A counterbalance rod pulls on a robot's arm through this eye. From the pin's axis, the rod's shoulder stands at 100 mm; beyond it the rod has an M24 × 2 thread 32 mm long, tightened with 400 N m, about 95 kN. The eye holds a spherical bearing 90 mm across and 28 mm wide, pressed in from the outer side, whose outer ring may be supported down to 82 mm diameter. Grease has to reach the middle of its width through an M8 × 1 nipple. The arm's face lies 18 mm from the bearing's inner side. On a slow full stroke the pull swings between 23 and 36 kN; a fast one takes it to 49 kN, or 56 kN at 55 °C, and it can reach 75 kN. Outdoor dust and wash water; 400 a year.

A forging die is hard to justify for 400 eyes, so the outline is flame-cut from S355 plate, and only the faces, the bearing bore and the rod's seat are milled. Fatigue then has to be judged on a cut edge.

The plate is 36 mm thick: 28 for the bearing and 4 either side. On the inner side those 4 mm form the shoulder, bored 82 mm, and still leave 14 mm to the arm. The ring has a 60 mm radius, so 15 mm of wall stands round the bearing. At the grease hole about 440 mm² carries half of 56 kN, 64 MPa on average, and bending adds to it.

The ring runs into a 44 mm wide neck with a 50 mm radius, as a tight corner would gather stress where the pull turns in. The estimated margin on the edge is still small, and a fast full stroke doubles the swing of a slow one, from 13 to 26 kN. So the eye needs a fatigue test between 23 and 56 kN, and isn't released before it passes. The thread is 35 mm deep and stops clear of the bearing bore.

CAD program (OpenSCAD, mm):

```openscad
// Rod eye.

$fn = 180;

LEAD = 0.6;
LEAD_SLOPE = tan(60);
PIVOT_D = 90;
PIVOT_W = 28;
PIVOT_SHOULDERS = [58, 82];
PIVOT_SEAT = PIVOT_D - 0.04;
ROD_THREAD = 32;
EYE_W = 36;
EYE_R = 60;
EYE_L = 100;
EYE_NECK = 22;
EYE_BLEND = 50;  // the flame-cut edge carries the whole pull, and sweeps from ring to neck in this radius
eps = 0.01;

// A tapped hole, down from the face at z = 0, with its drill point.
module tapped(m, pitch, thread, depth) {
    d = m - pitch;
    rotate_extrude()
        polygon([
            [0, eps], [m / 2, eps], [m / 2, -thread],
            [d / 2, -thread], [d / 2, -depth], [0, -depth - 0.3 * d]
        ]);
}

// A bore that fits, from the face at z = 0 down, with its lead-in.
module bore_seat(d, depth, lead = LEAD) {
    below = -0.5;
    above = lead + 0.2;
    translate([0, 0, -depth])
        cylinder(d = d, h = depth + 1);
    translate([0, 0, (below - lead) * LEAD_SLOPE])
        cylinder(r1 = d / 2 + below, r2 = d / 2 + above, h = (above - below) * LEAD_SLOPE);
}

// A round with a straight tail.
module eye_flat(radius, length, half, blend = 20) {
    offset(r = -blend) offset(delta = blend) {
        circle(radius);
        translate([0, -half])
            square([length, 2 * half]);
    }
}

// The bearing goes in from the outer side, against a shoulder.
module eye_seats(width) {
    floor_z = (width - PIVOT_W) / 2;
    translate([0, 0, width])
        bore_seat(PIVOT_SEAT, width - floor_z);
    translate([0, 0, -eps])
        cylinder(d = PIVOT_SHOULDERS[1], h = floor_z + 1 + eps);
}

// It opens into the groove of the bearing's outer ring.
module grease_hole(radius, width) {
    translate([0, radius, width / 2])
        rotate([-90, 0, 0])
            tapped(8, 1, 8, radius - PIVOT_D / 2 + 1);
}

module rod_hole() {
    pitch = 2;
    thread = ROD_THREAD + 3;
    translate([EYE_L, 0, EYE_W / 2])
        rotate([0, 90, 0])
            tapped(24, pitch, thread, thread + 3 * pitch);
}

difference() {
    linear_extrude(EYE_W)
        eye_flat(EYE_R, EYE_L, EYE_NECK, EYE_BLEND);
    eye_seats(EYE_W);
    rod_hole();
    grease_hole(EYE_R, EYE_W);
}
```
